A robot joint turns its load through a strain wave reducer. This part ties reducer, bearing and load together; 100 a year. Datum: the output face, z into the joint.

- Load: a plate with a 42 mm socket, screws for M5 on a 56 mm circle (eight, from 22.5°) and a 4 mm dowel at radius 28.
- Crossed roller ring: bore 70 mm, from z 14 to 22, to be clamped axially. The next piece starts at z 30.
- Seal lip: 74 mm across, z 10 to 13.5.
- Reducer cup: 62 mm across, its 40 mm boss bearing at z 6. It asks a bore of 66 mm round it and 1.5 mm in front of its diaphragm, which starts at z 8.5.
- Cable tube: its 20 mm pilot centres the cup and reaches z 1. Its flange clamps the cup with eight M5 screws on a 31 mm circle and four 4 mm pins on 33 mm. The screws come from the load's side, with their heads on the hub and their threads in the flange.
- A 12 mm passage for wires.
- Torque: 150 N m driven, 208 N m when the brake holds; tilting moment 130 N m.

Nearly everything here is about one axis, so the hub is turned. Bearing seat, thread, cup seat and pilot are cut in one chucking, which keeps the cup centred on the bearing.

The cup asks for a 66 mm bore and the bearing has 70, so the wall between them is only 2 mm, and 1.4 at the thread's relief. That calls for a strong alloy: 7075-T6, anodised. A fine thread, M70 x 0.75, takes a ring nut that clamps the bearing against the 74 mm seal track.

The web is 7 mm thick, which leaves the diaphragm its 1.5 mm. Eight M5 threads in it carry the torque by friction: 208 N m / (8 x 0.15 x 28 mm) asks 6.2 kN of each screw. Tilting adds at most 4 x 130 / (8 x 0.056) = 1.2 kN, and a high-grade M5 gives both. The pin holes are reamed together with those of the cable tube, and the two are kept as a pair.

CAD program (FreeCAD, mm):

```python
"""Output hub."""

import math
import FreeCAD as App
import Part
from FreeCAD import Vector

CLEARANCE = {2.5: 2.9, 3: 3.4, 4: 4.5, 5: 5.5}
PLAY = 0.04
TIGHT = 0.02
LEAD, EDGE = 0.5, 0.3  # lead-in chamfer, broken edge


def circle_of(count, across, start=0):
    """A bolt circle."""
    return [polar(across / 2, start + 360 * k / count) for k in range(count)]


def polar(radius, angle):
    return radius * math.cos(math.radians(angle)), radius * math.sin(math.radians(angle))


ROLLER_ID = 70
ROLLER_Z = 14
SEAL_ID = 74
SPIGOT_D, SPIGOT_H, HUB_WEB, HUB_END, HUB_BORE = 42, 3, 7, 26.4, 66  # web and bore leave the cup the room that its catalogue asks: 1.5 and 66
OUTPUT_HOLES, DOWEL_D, DOWEL_AT = circle_of(8, 56, 22.5), 4, (28, 0)
NUT_RELIEF = (20.8, 22.4, 68.8)
CUP_BOSS_D = 40
CUP_BORE = 20
CUP_Z = 6
CUP_HOLES, CUP_PILOT_Z = circle_of(8, 31), 0.5  # the cable tube's pilot runs through the cup and into the hub, whose bore for it ends here, 0.5 beyond the pilot
CUP_PINS = circle_of(4, 33, 22.5)
CUP_PIN = (4, 16)
TUBE_BORE = 12
OUTPUT_HUB = [
    (TUBE_BORE / 2, -SPIGOT_H, 1.5), (SPIGOT_D / 2 - PLAY / 2, -SPIGOT_H, LEAD), (SPIGOT_D / 2 - PLAY / 2, 0), (SEAL_ID / 2, 0, 1),
    (SEAL_ID / 2, ROLLER_Z), (ROLLER_ID / 2, ROLLER_Z), (ROLLER_ID / 2, HUB_END, 0.6), (HUB_BORE / 2, HUB_END, 0.3), (HUB_BORE / 2, HUB_WEB),
    (CUP_BOSS_D / 2 + 0.5, HUB_WEB, 0.3), (CUP_BOSS_D / 2 + 0.5, CUP_Z), (CUP_BORE / 2, CUP_Z, EDGE), (CUP_BORE / 2, CUP_PILOT_Z), (TUBE_BORE / 2, CUP_PILOT_Z)]


def chamfered(outline):
    """An outline with its chamfers worked into corners."""
    corners = []
    for before, (r, z, *size), after in zip(outline[-1:] + outline, outline, outline[1:] + outline[:1]):
        for other in (before, after) if size else ():
            share = size[0] / math.dist(other[:2], (r, z))
            corners.append((r + (other[0] - r) * share, z + (other[1] - z) * share))
        if not size:
            corners.append((r, z))
    return corners


def turned(outline):
    points = [Vector(r, 0, z) for r, z in chamfered(outline)]
    profile = Part.Face(Part.makePolygon(points + points[:1]))
    return profile.revolve(Vector(0, 0, 0), Vector(0, 0, 1), 360)


def ring(bore, outside, start, end):
    return turned([(bore / 2, start), (outside / 2, start), (outside / 2, end), (bore / 2, end)])


def drill(places, top, across, depth):
    """Cylinders that go down from top at the given x and y."""
    return [Part.makeCylinder(across / 2, depth, Vector(x, y, top - depth)) for x, y in places]


hub = turned(OUTPUT_HUB)
hub = hub.cut(ring(NUT_RELIEF[2], ROLLER_ID + 1, *NUT_RELIEF[:2]))
hub = hub.cut(drill(CUP_HOLES, CUP_Z, CLEARANCE[5], CUP_Z + SPIGOT_H))
hub = hub.cut(drill(CUP_PINS, CUP_Z, CUP_PIN[0] - TIGHT, CUP_Z + SPIGOT_H))
hub = hub.cut(drill(OUTPUT_HOLES, HUB_WEB, 5, HUB_WEB))
hub = hub.cut(drill([DOWEL_AT], HUB_WEB, DOWEL_D - TIGHT, HUB_WEB))

result = hub
Part.show(result)
```
